Datum: the pliers' pivot; x rearward along the handle, y outward to the palm side, z from the mid-plane.

- Job: hard handle sleeve over one lever's two steel tangs, driven on from the rear and not meant to come off.
- Tangs: 2 mm thick, outer faces at z = ±5, ending at x = 131. Inner edge y = −0.1 at x = 46, rising to 0.7 at the end. Back edge y = 15.5 at x = 46, 12 at x = 90, 4.6 at the end. Ahead of x = 40 the tangs bend outward, until their outer faces reach z = ±7.15 at x = 25, and the back edge climbs to y = 21.3 at x = 28.
- Each tang has a 0.6 mm catch on its inner edge, from x = 47.15 to 55.15.
- A return spring, 5.2 mm across, lies between the tangs. So does a jaw's tail, which reaches back to x = 38 when the tool is open.
- The closed tool's centre plane runs from y = −4 at x = 42 to −12.5 at x = 131; stay above it.
- A soft cushion, 1.6 mm thick, will be moulded onto the back.
- Load: a bare hand, up to 400 N at x = 85, which must not slide forward.
- 5,000 a year.

PP is tough, cheap to mould and bonds to a suitable soft second shot. A long core forms the pocket, so the pocket tapers toward the butt and has no undercut along the core.

The pocket is 0.05 mm tight on each edge of the tangs. Its sides need draft, so they cannot grip; four ribs without draft press 0.05 mm on the outer faces instead. A window, 10 × 10.6 mm, takes the catches. The pocket ends 0.5 mm past the tips, so the sleeve seats on its wedge fit.

The inner face lies at y = −3.5, just clear of the centre plane at the front, with a raised panel farther back. The shaft is 18.8 mm thick. At the front a guard rises to y = 32.4, against 19.8 where the palm lies, and stops the hand. The back is recessed by 1.6 mm for the cushion, which ends at a step.

The part in FreeCAD (millimetres):

```python
"""Inner grip."""

from math import radians, sin, sqrt, tan

import FreeCAD as App
import Part
from FreeCAD import Vector

SIDE_PLAY = 0.15
TANG_TIGHT, TIP_ROOM = 0.1, 0.5  # a grip is this much too small for its tangs, both ways across, and clears their tips
JAW_T = 10
SHEET = 2
JOGGLE = SHEET + SIDE_PLAY
TANG_END = 131
TANG_IN = [(30, -0.25, 0), (TANG_END, 0.7, 1.5)]
TANG_BACK = [(TANG_END, 4.6, 1.5), (90, 12, 10), (46, 15.5, 10)]
SET_H = 1.4
GRIP_IN, GRIP_EDGE, GRIP_ROUND, GRIP_DRAFT = -3.5, 1.8, 1.5, 1
GUARD_R, BACK_R, BUTT_R, GUARD_BLEND = 3, 7, 5.5, 12  # the back's corners
SHAFT = [(62, 19.8, 9.4), (75, 18.9, 9.4), (90, 17.7, 9.4), (105, 15.8, 9.3), (118, 13.5, 9.1), (126, 12, 8.8), (131, 10.9, 8.3), (134, 9.7, 7.5), (136, 7.8, 6.4)]
INNER_ROWS = [(22, 29, 9.3), (29, 30.2, 9.5), (35, 31.8, 9.6), (39, 32.4, 9.7), (41.8, 29.8, 9.7), (44.2, 26.3, 9.6), (48, 23, 9.5), (54, 20.7, 9.4), *SHAFT]
INNER_FRONT = [(39.5, -6), (40.5, 3), (39, 10.5), (35, 14), (30.5, 15.4), (26.7, 16.3), (25, 18.8), (26.5, 22.3), (30, 26.5), (38.5, 36)]
MOUTH_X, MOUTH_W, LIP_X, LIP_R, SLOT_END, SLOT_W = 15, 11.8, 42, 2, 66, 4.8
WINDOW_X, WINDOW_L, WINDOW_W, WINDOW_DEPTH = 47, 10, 10.6, 0.5
PANEL_X, PANEL_END, PANEL_W, PANEL_H, PANEL_R = 65, 121, 11, 0.6, 2.5
INNER_POCKET = [(MOUTH_X, 30, 7.5), (27.5, 29.5, 7.35), (37.5, 28.5, 6.1), (48, 18.5, 5.78)]
SEAT = [(58, 5.67), (TANG_BACK[1][0], 5.38), (TANG_END + TIP_ROOM, 5)]  # x and half height, where the pocket wedges on the tangs' edges
RIB_X, RIB_LEAD, RIB_R, RIB_Y = 46, 6, 1, (2.6, 9.5)  # crush ribs on the pocket's drafted sides
PAD_T = 1.6
PAD_TAIL = [(78, 17), (95, 15.1), (112, 12.6), (121, 10.3), (127, 6), (132, 3), (138, 2.5)]
INNER_PAD = [(43, 32), (44.5, 22), (47.5, 15.5), (52.5, 11.5), (57.5, 14), (62, 17), (68, 17.8), *PAD_TAIL]
CHEEK_Z = JAW_T / 2 + SIDE_PLAY  # a cheek's inner face, at the pins
TANG_Z, HUMP_Z = CHEEK_Z - JOGGLE, CHEEK_Z + JOGGLE
MID = HUMP_Z + SHEET + SET_H


def edge_y(corners, x):
    (x0, y0, _), (x1, y1, _) = corners
    return y0 + (y1 - y0) * (x - x0) / (x1 - x0)


def tang_in(x):
    return edge_y(TANG_IN, x)


def tang_back(x):
    return edge_y(TANG_BACK[:2] if x > TANG_BACK[1][0] else TANG_BACK[1:], x)


def rounded(corners, radii):
    """A closed outline with each corner rounded to its own radius."""
    arcs = []
    for k, (corner, r) in enumerate(zip(corners, radii)):
        before = (corners[k - 1] - corner).normalize()
        after = (corners[(k + 1) % len(corners)] - corner).normalize()
        angle = before.getAngle(after) / 2
        inward = (before + after).normalize()
        reach = r / tan(angle)
        arcs.append((corner + before * reach, corner + inward * (r / sin(angle) - r), corner + after * reach))
    edges = []
    for k, arc in enumerate(arcs):
        edges.append(Part.LineSegment(arcs[k - 1][2], arc[0]).toShape())
        edges.append(Part.Arc(*arc).toShape())
    return Part.Wire(edges)


def sleeve(under=0, sections=40):
    """A grip's outer body, or what lies that far under its skin."""
    guide = Part.BSplineCurve()
    guide.interpolate([Vector(*row) for row in INNER_ROWS])
    guard = max(INNER_ROWS, key=lambda row: row[1])[0]
    wires = []
    for point in guide.toShape().discretize(Number=sections + 1):
        x, back, half = point.x, point.y, point.z
        at_guard = 1 / (1 + (max(x - guard, 0) / GUARD_BLEND) ** 3)
        at_butt = max(x - PANEL_END, 0) / (INNER_ROWS[-1][0] - PANEL_END)
        r = BACK_R + (GUARD_R - BACK_R) * at_guard + (BUTT_R - BACK_R) * at_butt**2
        back, half, lean = back - under, half - under, (back - GRIP_IN) * tan(radians(GRIP_DRAFT))
        x -= under * at_butt
        corners = [(x, GRIP_IN, -half), (x, back, lean - half), (x, back, half - lean), (x, GRIP_IN, half)]
        wires.append(rounded([Vector(*corner) for corner in corners], [GRIP_EDGE, r - under, r - under, GRIP_EDGE]))
    return Part.makeLoft(wires, True, False, False, 8)


def curved_prism(edge, *closing):
    points = [Vector(x, y, -2 * MID) for x, y in edge]
    curve = Part.BSplineCurve()
    curve.interpolate(points)
    rest = Part.makePolygon([points[-1], *[Vector(x, y, -2 * MID) for x, y in closing], points[0]])
    return Part.Face(Part.Wire([curve.toShape(), *rest.Edges])).extrude(Vector(0, 0, 4 * MID))


def grip_skin():
    """Grip and pad together, still solid, with front and butt rounded."""
    front = INNER_FRONT
    skin = sleeve().cut(curved_prism(front, (0, front[-1][1]), (0, front[0][1])))
    ends = [face for face in skin.Faces if not isinstance(face.Surface, Part.BSplineSurface)]
    return skin.makeFillet(GRIP_ROUND, [edge for face in ends for edge in face.Edges])


def pad_room():
    edge = INNER_PAD
    return curved_prism(edge, (edge[-1][0], edge[0][1])).cut(sleeve(PAD_T))


def pocket():
    """The tapered room for tangs and spring. It wedges on the tangs' edges, and four ribs press on their faces."""
    seat = [(x, tang_back(x) - TANG_TIGHT / 2, half) for x, half in SEAT]
    rib_z = TANG_Z + SHEET - TANG_TIGHT / 2 + RIB_R
    rows = INNER_POCKET + seat
    side = [Vector(x, y, -MID) for x, y, _ in rows]
    side += [Vector(x, tang_in(x) + TANG_TIGHT / 2, -MID) for x in (rows[-1][0], rows[0][0])]
    plan = [Vector(x, GRIP_IN, half) for x, _, half in rows]
    plan += [Vector(x, GRIP_IN, -half) for x, _, half in reversed(rows)]
    room = Part.Face(Part.makePolygon([*side, side[0]])).extrude(Vector(0, 0, 2 * MID))
    room = room.common(Part.Face(Part.makePolygon([*plan, plan[0]])).extrude(Vector(0, 4 * MID, 0)))
    along = Vector(1, 0, 0)
    for y in RIB_Y:
        for z in (rib_z, -rib_z):
            lead = Part.makeCone(0, RIB_R, RIB_LEAD, Vector(RIB_X, y, z), along)
            rib = Part.makeCylinder(RIB_R, TANG_END, Vector(RIB_X + RIB_LEAD, y, z), along)
            room = room.cut(lead.fuse(rib))
    return room


def window_steps(depth):
    """The window's outline that far along its draft, with sharp outer corners."""
    grow = depth * tan(radians(GRIP_DRAFT))
    mouth, slot, notch = MOUTH_W / 2 + grow, SLOT_W / 2 + grow, WINDOW_W / 2 + grow
    lip, lip_r = LIP_X + grow, LIP_R - grow
    notch_start, notch_end = WINDOW_X - grow, WINDOW_X + WINDOW_L + grow
    bulge = lip_r * (1 - sqrt(0.5))

    def points(*corners):
        return [Vector(x, WINDOW_DEPTH - depth, z) for x, z in corners]

    lower = points((MOUTH_X - grow, -mouth), (lip, -mouth), (lip, -slot - lip_r))
    inner = points(
        (lip + lip_r, -slot),
        (notch_start, -slot),
        (notch_start, -notch),
        (notch_end, -notch),
        (notch_end, -slot),
        (SLOT_END + grow, -slot),
        (SLOT_END + grow, slot),
        (notch_end, slot),
        (notch_end, notch),
        (notch_start, notch),
        (notch_start, slot),
        (lip + lip_r, slot),
    )
    upper = points((lip, slot + lip_r), (lip, mouth), (MOUTH_X - grow, mouth), (MOUTH_X - grow, -mouth))
    lower_mid, upper_mid = points((lip + bulge, -slot - bulge), (lip + bulge, slot + bulge))
    return Part.Wire(
        [
            *Part.makePolygon(lower).Edges,
            Part.Arc(lower[-1], lower_mid, inner[0]).toShape(),
            *Part.makePolygon(inner).Edges,
            Part.Arc(inner[-1], upper_mid, upper[0]).toShape(),
            *Part.makePolygon(upper).Edges,
        ]
    )


def window():
    """The stepped opening in the inner face: a mouth at the front, a slot, and a notch for the tangs' catches."""
    steps = [window_steps(depth) for depth in (0, WINDOW_DEPTH - GRIP_IN + 2 * PANEL_H)]
    return Part.makeLoft(steps, True, True)


def panel():
    """The raised panel on the inner face."""
    corner = Vector(PANEL_X, GRIP_IN - PANEL_H, -PANEL_W / 2)
    box = Part.makeBox(PANEL_END - PANEL_X, 2 * PANEL_H, PANEL_W, corner)
    upright = [edge for edge in box.Edges if abs(edge.tangentAt(edge.FirstParameter).y) > 0.9]
    return box.makeFillet(PANEL_R, upright)


result = grip_skin().fuse(panel()).cut(pad_room()).cut(pocket()).cut(window())
Part.show(result)
```
